We need 400 pivots a year for the swinging side plates of a motorised lid. Each turns through 67.5° on a steel journal, 10 mm in diameter and 9.7 mm long, between a ground shoulder and a 12 mm washer, 1.6 mm thick, held by an end screw, M6 with a button head 3.3 mm high. The swinging plate is steel, 5 mm thick, with an 18 mm hole; its inner face lies 9.5 mm from the shoulder, and a housing wall passes 1.5 mm outside it. The side load is about 150 N, the motion slow, and nobody will oil it often.

At 150 N on a journal of 10 x 9.3 mm the pressure is 1.6 MPa, which a plain bronze bearing takes easily at this speed. A ball bearing would add width and cost for a quarter turn. So the part is turned from phosphor bronze, with spigot, recess and bore cut in one chucking to keep them in line.

The bore is 10.05. The body is 9.3 mm long, which leaves 0.2 mm of float at each end between shoulder and washer. Its 22 mm face backs the swinging plate and keeps it square. The spigot, 18.05 in diameter and 5 long, is pressed into the plate's hole.

The end screw must not reach the housing wall. The spigot is therefore hollowed to 13 mm, so that the 12 mm washer and the screw head sink into it, all but 0.1 mm.

CAD program (CadQuery, mm):

```python
"""Carrier hub, the pivot of a swinging plate. z = 0 is its inner end, 0.2 from the journal's shoulder; z runs outward to the spigot."""

import cadquery as cq

JOURNAL_D = 10
JOURNAL_X = 86.5
HUB_FLOAT = 0.2
HUB_X = JOURNAL_X + HUB_FLOAT
ARM_X = 80
ARM_T = 6
GUIDE_H = 10
CARRIER_X, CARRIER_T = ARM_X + ARM_T + GUIDE_H, 5
HUB_D = 22
HUB_SPIGOT_D = 18
HUB_RECESS_D = 13


def turned(points):
    """The half section (radius, z) of a round piece."""
    return cq.Workplane("XZ").polyline(points).close()


def hub_section():
    length, bore, spigot = CARRIER_X - HUB_X, JOURNAL_D / 2 + 0.025, HUB_SPIGOT_D / 2 + 0.025
    return [(bore, 0), (HUB_D / 2, 0), (HUB_D / 2, length), (spigot, length), (spigot, length + CARRIER_T - 0.5), (spigot - 0.4, length + CARRIER_T),
            (HUB_RECESS_D / 2, length + CARRIER_T), (HUB_RECESS_D / 2, length), (bore, length)]


hub = turned(hub_section()).revolve(360, (0, 0, 0), (0, 1, 0))

result = hub
```
